An actuator tilts the tool boom of an outdoor crawler. I need the pin that joins its rod eye to the boom's carrier.

Measured from the mid-plane, two aluminium cheeks stand with inner faces at ±88 and outer faces at ±96 mm. Each has a 12 mm hole for the pin, and an M4 set screw from its edge, at mid-thickness, to hold it. The eye is 20 mm wide, bored 12.1 mm, and spacers keep it central. It swivels on the pin whenever the tool moves.

Tool modules slide down past the cheeks' outer faces with 0.2 mm to spare, so nothing may stand proud there. In normal work the actuator pulls with up to 500 N. A hard landing puts 800 N on the eye. Salt air, rain and sanding dust are normal. Twelve a year.

The load sits in the middle of a 176 mm gap, so bending rules. At 800 N the moment is 800 × 176 / 4 = 35 Nm. On a 12 mm pin that is 35,200 / 168 mm³ = 209 MPa. Annealed stainless would be at about its yield, and soft under a swivelling eye in dust.

The pin is therefore 420 stainless, turned, hardened to 48 HRC, then ground and passivated. Grinding comes last because hardening distorts a long, slim bar. Even passivated, 420 rusts in salt air, so the pin goes in greased, and is drawn out, wiped and greased again at each service.

The diameter is 11.97 mm, which slides through the 12 mm cheeks by hand and leaves 0.13 mm in the eye. The length is 191 mm, so each end lies 0.5 mm inside the cheek's outer face, clear of a module sliding past. Both ends have 0.5 mm chamfers to find the holes.

It has no head, groove or flat. The two set screws bear on the plain surface, and need threadlocker.

The model, in build123d:

```python
"""Lift pin."""

from build123d import *

PLATE = 8
LIFT_PIN_D = 12
CHEEK_Y = 88
CHEEK_OUT = CHEEK_Y + PLATE


def outline(points, radius=0):
    """A closed outline; a third number is that corner's radius."""
    with BuildSketch() as sketch:
        Polygon(*[p[:2] for p in points], align=None)
        for p in points:
            if r := p[2] if len(p) > 2 else radius:
                fillet(sketch.vertices().sort_by_distance((*p[:2], 0))[0], r)
    return sketch.sketch


def turned(profile, mode=Mode.ADD):
    """Revolves (radius, z) points about z."""
    revolve(Plane.XZ * outline(profile), Axis.Z, mode=mode)


def bar_profile(d, z0, z1, lead=0.5):
    r = d / 2
    return [(0, z0), (r - lead, z0), (r, z0 + lead), (r, z1 - lead), (r - lead, z1), (0, z1)]


with BuildPart() as part:
    turned(bar_profile(LIFT_PIN_D - 0.03, 0.5 - CHEEK_OUT, CHEEK_OUT - 0.5))

result = part.part
```
